Design the middle bone of a robot's longer fingers. Two go in each hand, so 40 a year.

Start from the near hinge, with z along the finger and −y the pad side. There the bone turns on a pressed 2 mm pin, between cheeks 6 mm apart, and bends 0 to 100°. At z = 31 it carries the fingertip on two 2 × 6 × 3 bearings, outer faces at x = ±8. The tip's tongue is 7.4 mm wide with a 9.2 mm hub and bends 0 to 80°, never backward.

One 0.8 mm tendon, up to 76 N, passes both hinges on the pad side at 5 mm. Its tail comes back from the tip, 5 mm behind the tip's hinge, and is anchored on the previous bone. It must hold the tip to 0.8 of this joint's angle.

A return spring for the tip, 3 mm across and 20 mm long when free, sits inside at 14 mm with the tip straight, and must come out with the finger assembled. This joint's own return cord arrives behind the hinge at 4 mm and is tied off here.

The angle ratio comes from two radii. The tail lies 5 mm from the tip's hinge, so it must lie 4 mm from this one: 4/5 = 0.8. A groove on the pad side of the near hub sets that radius. From it a 1.4 mm hole crosses the bone to the back of the tip's hub. The tendon rides on the hub's full 4.6 mm radius, in its own lane beside the groove.

The near end is a tongue 5.4 mm wide, with 0.3 mm to each cheek. The far end is a fork whose bearing seats are open toward the pad, with a shoulder behind that stops the tip at straight. The tip's own face stands 2° forward of square, so the fork's cut starts at −88° to meet it. A cut at −92° would leave the two faces 4° apart, which is 0.3 mm at the hub and 0.4 mm at the back, and the return spring would pull the tip backward until they met. A 1.5 mm steel pin, 12 mm before the tip's hinge, holds the tendon in.

The spring's 3.3 mm bore runs out through the back, so the spring can be changed in place. The return cord is drawn tight through the flank and knotted in a 2.6 mm pocket.

PLA, printed solid on its pad, puts the layers along the bone. Pin holes and seats are drilled or reamed.

The part in CadQuery (millimetres):

```python
"""Long middle link."""

import math
import cadquery as cq

SIDES = (1, -1)  # thumb side and little-finger side
PLAY = 0.3  # between printed faces that move
LEAD_IN = 0.3
TIGHT = 0.05
PIN_TIGHT = 0.01
CHEEK = 1
GUIDE_HOLE = 1.55
CORD, CORD_HOLE, KNOT = 0.8, 1.4, 2.6
BORE, OUTSIDE, WIDE = 2, 6, 3  # 692ZZ bearing
SHORT_SPRING = 3  # outside diameter
HUB, GROOVE = 4.6, 4  # hub radius, radius of a cord in its groove
NEAR_SPAN, NEAR_SWEEP = 14, 100  # width over the bearings, range
FAR_SPAN, FAR_SWEEP = 16, 80
SEAT_OPEN, SLOT = 120, 2.2  # degrees of each bearing that show; the cords' slot
CURL_ARM = HUB + CORD / 2
TENDON_X = -0.9
COUPLING_X = (1, 1.9)
TIP_SPRING_X = -1.5
GROOVE_ENDS, COUPLING_NOTCH = (38, 170, 318), 5.5  # bearings of a hub's grooves: pad side, under it, behind; where the coupling cord comes out
TUNNEL_Y, GUIDE_PIN_Y, GUIDE_PIN_BACK = -2.4, -3.7, 12
LINK_SPRING_Y = 2
LENGTH = 31
ROWS = [(-6, -6, 6.6, 14, 14), (6, -6.2, 6.6, 15.4, 15.6), (16, -6.2, 6.6, 16, 17), (26, -6, 6.4, 16.2, 17.6), (37, -6, 5.6, 16.2, 17.6)]  # z, pad, back, width at the pad, width at the back


def block(xs, ys, zs):
    return cq.Workplane("XY").box(xs[1] - xs[0], ys[1] - ys[0], zs[1] - zs[0], centered=False).translate((xs[0], ys[0], zs[0]))


def peg(a, b, d):
    a, b = cq.Vector(a), cq.Vector(b)
    run = b - a
    return cq.Workplane(cq.Plane(a, None, run)).circle(d / 2).extrude(run.Length)


def lead_in(x, side, d, z=0):
    """A cone into a hole along X, from its mouth at x on one side."""
    return cq.Workplane(obj=cq.Solid.makeCone(d / 2 + 2 * LEAD_IN, d / 2 - LEAD_IN, 3 * LEAD_IN, cq.Vector(side * (x + LEAD_IN), 0, z), cq.Vector(-side, 0, 0)))


def slab(sketch, xs, z=0):
    """Extrudes a (y, z) sketch between two stations along X."""
    return cq.Workplane("YZ", origin=(min(xs), 0, z)).placeSketch(sketch).extrude(abs(xs[1] - xs[0]))


def bearing_of(angle, radius):
    """(y, z) at an angle from a link's direction toward its pad."""
    return -radius * math.sin(math.radians(angle)), radius * math.cos(math.radians(angle))


def fan(start, end, radius=30):
    points = [bearing_of(start + (end - start) * k / 6, radius) for k in range(7)]
    return cq.Sketch().polygon([(0, 0), *points, (0, 0)])


def tapered(rows, radius=1.8):
    """A link's skin: rounded trapezoids, blended along z."""
    sections = []
    for z, pad, back, a, b in rows:
        corners = [(-a / 2, pad, z), (a / 2, pad, z), (b / 2, back, z), (-b / 2, back, z)]
        section = cq.Wire.makePolygon([cq.Vector(*corner) for corner in corners], close=True)
        sections.append(section.fillet2D(radius, section.Vertices()))
    return cq.Workplane(obj=cq.Solid.makeLoft(sections))


def gap(span):
    """Half the room between a fork's cheeks."""
    return span / 2 - WIDE - CHEEK


def bearing_seats(body, window):
    """Each seat is open over the window, and hangs on a closed ring."""
    inside = gap(FAR_SPAN) + CHEEK
    for side in SIDES:
        body = (
            body.cut(slab(fan(window, window + SEAT_OPEN, HUB + 0.3), (side * inside, side * 15), LENGTH))
            .cut(peg((side * inside, 0, LENGTH), (side * 15, 0, LENGTH), OUTSIDE - TIGHT))
            .cut(lead_in(FAR_SPAN / 2, side, OUTSIDE, LENGTH))
            .cut(peg((side * FAR_SPAN / 2, 0, LENGTH), (side * 15, 0, LENGTH), OUTSIDE + 2 * LEAD_IN))
        )
    return body.cut(peg((-15, 0, LENGTH), (15, 0, LENGTH), OUTSIDE - 1.2))


def pin_hole(body):
    body = body.cut(peg((-15, 0, 0), (15, 0, 0), BORE - PIN_TIGHT))
    for side in SIDES:
        body = body.cut(lead_in(gap(NEAR_SPAN) - PLAY, side, BORE))
    return body


def fork_end(body):
    """The far end: two cheeks whose seats are open toward the pad, and a shoulder behind against overextension."""
    closed = 90 + FAR_SWEEP / 2 + 1
    swing = fan(-88, closed).circle(HUB, mode="s")  # the shoulder meets the next link's own face with the joint straight
    body = body.cut(slab(swing, (-15, 15), LENGTH))
    body = body.cut(peg((-gap(FAR_SPAN), 0, LENGTH), (gap(FAR_SPAN), 0, LENGTH), 2 * (HUB + PLAY)))
    return bearing_seats(body, closed - SEAT_OPEN)


def hub_groove(start, end, xs):
    groove = fan(start, end).circle(HUB + 1.2, mode="i").circle(GROOVE - CORD / 2, mode="s")
    return slab(groove, xs)


def tongue_end(body):
    """The near end: a hub on the joint's pin, grooved behind for the return cord."""
    swing = fan(90 - NEAR_SWEEP / 2, 272).circle(HUB, mode="s")
    body = body.cut(slab(swing, (-15, 15)))
    for side in SIDES:
        body = body.cut(peg((side * (gap(NEAR_SPAN) - PLAY), 0, 0), (side * 15, 0, 0), 2 * (HUB + PLAY)))
    _, under, back = GROOVE_ENDS
    body = body.cut(hub_groove(under, back, (-SLOT / 2, SLOT / 2)))
    return pin_hole(body)


def tendon_slot(body, wide):
    z = LENGTH - GUIDE_PIN_BACK
    body = body.cut(block((-wide / 2, wide / 2), (-15, TUNNEL_Y + 1), (z - 2.4, LENGTH)))
    return body.cut(peg((-15, GUIDE_PIN_Y, z), (15, GUIDE_PIN_Y, z), GUIDE_HOLE))


def spring_bore(body):
    """The far joint's spring sits at the seat; its bore opens in the link's back."""
    z = LENGTH - HUB - 2.2
    seat = cq.Vector(TIP_SPRING_X, LINK_SPRING_Y, z)
    along = cq.Vector(0, HUB + 2 - LINK_SPRING_Y, -z).normalized()
    return_mouth = cq.Vector(TIP_SPRING_X / 3, GROOVE, LENGTH - 1)  # where the far joint's return cord meets its groove
    return (
        body.cut(peg(seat, seat + along * (z + 1), SHORT_SPRING + PLAY))
        .cut(peg(seat + along, seat - along * 0.6, CORD_HOLE))
        .cut(peg(seat, return_mouth, CORD_HOLE))
    )


def return_hole():
    """From the hub's groove to the flank, where the near joint's return cord is drawn up to its preload and knotted."""
    return cq.Vector(0, *bearing_of(-50, GROOVE)), cq.Vector(NEAR_SPAN / 2 + 5, 0.6, 3 * HUB + 1.5)


def tunnel(x, radius):
    """A tendon's way through a middle link, from the hub to the guide pin."""
    return cq.Vector(x, *bearing_of(45, radius + 0.3)), cq.Vector(x, TUNNEL_Y, LENGTH - GUIDE_PIN_BACK)


def coupling_way():
    """The coupling cord's hole across a finger's middle link, from the groove of its hub to the back of the tip's."""
    start = cq.Vector(COUPLING_X[0], *bearing_of(GROOVE_ENDS[0], GROOVE))
    end = cq.Vector(COUPLING_X[1], *bearing_of(-105, CURL_ARM)) + cq.Vector(0, 0, LENGTH)
    return start, end


def eye(a, b, d):
    """A cord's way between two faces, run out beyond both."""
    beyond = (b - a).normalized() * 1.5
    return peg(a - beyond, b + beyond, d)


def make_long_middle_link():
    body = tapered(ROWS)
    body = tongue_end(body)
    body = fork_end(body)
    body = spring_bore(body)
    body = tendon_slot(body, 4)
    inner, outer = return_hole()
    body = body.cut(peg(inner, outer, CORD_HOLE))
    body = body.cut(peg((inner + outer) * 0.5, outer, KNOT))
    pad, under, _ = GROOVE_ENDS
    (near, far), half = COUPLING_X, CORD_HOLE / 2
    return (
        body.cut(eye(*tunnel(TENDON_X, CURL_ARM), CORD_HOLE + 0.2))
        .cut(hub_groove(pad, under - 45, (near - half - 0.05, near + half + 0.05)))
        .cut(eye(*coupling_way(), CORD_HOLE))
        .cut(block((far - half - 0.3, far + half + 0.1), (LINK_SPRING_Y + 1, 15), (LENGTH - COUPLING_NOTCH, LENGTH + 1)))
    )


result = make_long_middle_link()
```
